Between a robot's roll reducer and its forearm, a rotating link must pass 260 N m of bending and 127 N m of torque and shield the reducer. 400 are made a year. Measured from the reducer's mounting face, the reducer's fixed case is 110 mm across up to 18 mm and 91 mm across from there to 34 mm, its output face lies at 38 mm with an 80 mm rim, eight M5 threads on a 66 mm circle and a 5 mm pin 33 mm out, and the forearm's flange lies at 48 mm, 138 mm across, with a 90 mm pilot bore 4 mm deep, eight M6 screws on 125 mm and a 5 mm pin 62 mm out. A plastic cable sleeve of 31.9 mm sits in the middle on three M3 screws on 42 mm, and a key must reach two screws behind the link, 48 mm below the axis and 38.5 mm to each side of it, with the link a quarter turn from zero. At zero both pins are above the axis, and a 5 mm key enters a notch in the link's rim and one in the part behind it, 69 mm to one side of the axis.

The forearm's flange is wider than the reducer's output, and the reducer's case lies between. A cup shape joins them: a 13 mm web bolts to the output, and a skirt reaches back over the case to 1 mm from the mounting face.

The skirt is 138 mm outside and 113 inside, so it clears the 110 mm case by 1.5 mm. Its 12.5 mm wall is also where the forearm's M6 threads go, 17 mm deep. Two 7 mm holes through the same wall let the long key pass when the link is turned until its zero notch is at the bottom. That notch is 5 mm wide and 4 mm deep, in the skirt's open end.

Bending pulls each output screw by up to 4 × 260 / (8 × 0.066) = 2.0 kN, within an M5's preload. Their heads are sunk 6 mm. An 80 mm recess and a 90 mm spigot centre the two joints.

Every fit is round, so it is turned from 6061-T6 bar in two chuckings and then drilled, and the notch is milled. Aluminium keeps weight off the arm's outer end.

The part in CadQuery (millimetres):

```python
"""Collar. z = 0 is the skirt's open end, 1 mm from the reducer's mounting face, and z runs toward the forearm."""

import cadquery as cq

PITCH = {3: 0.5, 4: 0.7, 5: 0.8, 6: 1, 8: 1.25, 10: 1.5, 32: 1.5}
CLEAR = {3: 3.4, 4: 4.5, 5: 5.5, 6: 6.6, 8: 9, 10: 11, 16: 17.5}
COUNTERBORE = {3: 6.5, 4: 8, 5: 10, 6: 11, 8: 14, 10: 18, 16: 32}
LEAD = 0.5
PLAY = 0.06
DOWEL = {4: 12, 5: 14, 6: 12, 8: 20}  # ISO 2338, diameter: length; half of it stands in each piece
DOWEL_END_ROOM = 0.5
ZERO_KEY = 5  # an axis is at zero when a key or a pin of this size enters the notches or holes of both its links

COLLAR_R = 69
J4_OUT = 80
J4_OUT_L = 38
J4_DOWEL = [(0, 33)]
FOREARM_DOWEL = [(0, 62)]
KEY_WAYS, KEY_WAY_D = [(48, -38.5), (48, 38.5)], 7
COLLAR_L = 47
COLLAR = dict(  # steps of (diameter, length) along the axis
    outside=[(2 * COLLAR_R, COLLAR_L), (90 - PLAY, 3)],
    inside=[(113, 35), (J4_OUT, 2), (32, 13)],
)


def contour(steps, side):
    """(radius, z) along the outside (side 1) or the bore (side -1) of a turned piece, with a lead-in on every proud corner."""
    points, z = [], 0
    for k, (d, length) in enumerate(steps):
        proud = [not 0 <= n < len(steps) or side * (d - steps[n][0]) > 0 for n in (k - 1, k + 1)]
        points += [(d / 2 - side * LEAD, z), (d / 2, z + LEAD)] if proud[0] else [(d / 2, z)]
        z += length
        points += [(d / 2, z - LEAD), (d / 2 - side * LEAD, z)] if proud[1] else [(d / 2, z)]
    return points


def spun(points):
    """A body of revolution about z, through (radius, height)."""
    return cq.Workplane("XZ").polyline(points).close().revolve(360, (0, 0), (0, 1))


def blind_holes(mouths, size, depth, d, drill_depth):
    """The metal that blind holes take away: the finished bore, and the pilot drill's end below it."""
    tool = spun([
        (0, -drill_depth - 0.18 * d), (d / 2, -drill_depth), (d / 2, -depth),
        (size / 2, -depth), (size / 2, 2), (0, 2),
    ]).val()
    return mouths.eachpoint(lambda loc: tool.moved(loc), useLocalCoordinates=True)


def tapped(mouths, m, depth):
    return blind_holes(mouths, m, depth, round(m - PITCH[m] + 0.001, 1), depth + 2 * PITCH[m])


def dowelled(mouths, d):
    depth = DOWEL[d] / 2 + DOWEL_END_ROOM
    return blind_holes(mouths, d, depth, round(d - 0.2, 1), depth + 1)


skirt_end = cq.Workplane("XY")
shoulder = cq.Workplane("XY", origin=(0, 0, COLLAR_L))
top = cq.Workplane("XY", origin=(0, 0, COLLAR_L + 3))
output_seat = cq.Workplane("XY", origin=(0, 0, J4_OUT_L - 1))

part = spun(contour(COLLAR["outside"], 1) + contour(COLLAR["inside"], -1)[::-1])

# output screws
part = (
    part.copyWorkplane(top)
    .polarArray(66 / 2, 22.5, 360, 8)
    .cboreHole(CLEAR[5], COUNTERBORE[5], 6)
)

# forearm screws
part = part.cut(tapped(shoulder.polarArray(125 / 2, 22.5, 360, 8), 6, 17))

# sleeve screws
part = part.cut(tapped(top.polarArray(42 / 2, 60, 360, 3), 3, 7))

# ways of the key
part = part.copyWorkplane(shoulder).pushPoints(KEY_WAYS).hole(KEY_WAY_D)

# dowels to the forearm, and to the reducer's output from below
part = part.cut(dowelled(shoulder.pushPoints(FOREARM_DOWEL), 5))
seat_below = cq.Workplane(cq.Plane(output_seat.plane.origin, (1, 0, 0), (0, 0, -1)))
part = part.cut(dowelled(seat_below.pushPoints([(u, -v) for u, v in J4_DOWEL]), 5))

# zero notch
notch = skirt_end.center(COLLAR_R + 3, 0).slot2D(6 + ZERO_KEY, ZERO_KEY).extrude(4)
part = part.cut(notch)

result = part
```
